Four of these a year hang gearmotors under the flat chassis plate of a small robot. Measured from the output shaft, the plate's underside is 30 mm above, and its M3 screws come down 10 and 28 mm inboard of the gearbox's face, 13 mm to either side; the gearbox is 36.8 mm across with its centre 7 mm above the shaft, and has six M3 holes on a 31 mm circle about that centre and a 12 mm boss round the shaft. The wheel's middle runs 32 mm outboard of the gearbox's face, and a hard push on the robot puts 100 N upward there; drive torque reaches 0.4 N m.

The wheel overhangs, so bending decides the thickness. From the wheel's middle to the inner end of the bend is 34 mm, and 100 N there makes 3.4 N m. On a section 42 x 2 mm that is 121 MPa, just under the 140 MPa from which DC01 steel yields; 1.5 mm sheet would see 216 MPa.

One right-angle bend, 2 mm inside radius, joins the motor's face to a 36 mm foot that runs inboard above the gearbox, 2.6 mm clear of it. The blank is laser-cut, bent once and zinc plated.

Four 4.2 mm holes in the foot take clinch nuts. There is no room for a spanner above the motor, so the screws have to turn in from the top of the plate. A 12.5 mm hole locates on the boss, and six 3.4 mm holes take the motor screws. The lower edge is a half circle about the motor's centre, which keeps the bracket close to the gearbox's outline.

CAD program (CadQuery, mm):

```python
"""Motor bracket. Origin on the output shaft's axis, in the gearbox's face; y points up to the plate, z outboard to the wheel."""

from math import cos, radians, sin
import cadquery as cq

TYRE_D = 80
AXLE_Z = TYRE_D / 2
SKIRT_Z = 62
FOOT_H = 8
M3_CLEAR = 3.4
SHAFT_OFFSET = 7
MOTOR_PCD = 31
MOTOR_HOLES = [(MOTOR_PCD / 2 * cos(radians(a)), SHAFT_OFFSET + MOTOR_PCD / 2 * sin(radians(a))) for a in range(0, 360, 60)]
BRACKET_W, BRACKET_T, BRACKET_R, BRACKET_FOOT, BRACKET_CORNER, BRACKET_PILOT = 42, 2, 2, 36, 8, 12.5
BRACKET_HOLES = [(x, z) for x in (-13, 13) for z in (-10, -28)]
PLATE_Z = SKIRT_Z + FOOT_H
BRACKET_TOP = PLATE_Z - AXLE_Z
CLINCH_D = 4.2

bend = BRACKET_T + BRACKET_R
bracket = (
    cq.Workplane("YZ")
    .polyline([(SHAFT_OFFSET, 0), (BRACKET_TOP - BRACKET_T, 0), (BRACKET_TOP - BRACKET_T, -BRACKET_FOOT), (BRACKET_TOP, -BRACKET_FOOT),
               (BRACKET_TOP, BRACKET_T), (SHAFT_OFFSET, BRACKET_T)])
    .close()
    .extrude(BRACKET_W / 2, both=True)
    .edges(cq.selectors.NearestToPointSelector((0, BRACKET_TOP, BRACKET_T)))
    .fillet(bend)
    .edges(cq.selectors.NearestToPointSelector((0, BRACKET_TOP - BRACKET_T, 0)))
    .fillet(BRACKET_R)
    .edges("|Y").edges("<Z")
    .fillet(BRACKET_CORNER)
)
round_end = (
    cq.Workplane("XY")
    .moveTo(-BRACKET_W / 2, SHAFT_OFFSET)
    .threePointArc((0, SHAFT_OFFSET - BRACKET_W / 2), (BRACKET_W / 2, SHAFT_OFFSET))
    .close()
    .extrude(BRACKET_T)
)
motor_holes = (
    cq.Workplane("XY")
    .circle(BRACKET_PILOT / 2)
    .pushPoints(MOTOR_HOLES)
    .circle(M3_CLEAR / 2)
    .extrude(BRACKET_T)
)
clinch_holes = (
    cq.Workplane("XZ", origin=(0, BRACKET_TOP, 0))
    .pushPoints(BRACKET_HOLES)
    .circle(CLINCH_D / 2)
    .extrude(BRACKET_T)
)

result = bracket.union(round_end).cut(motor_holes).cut(clinch_holes)
```
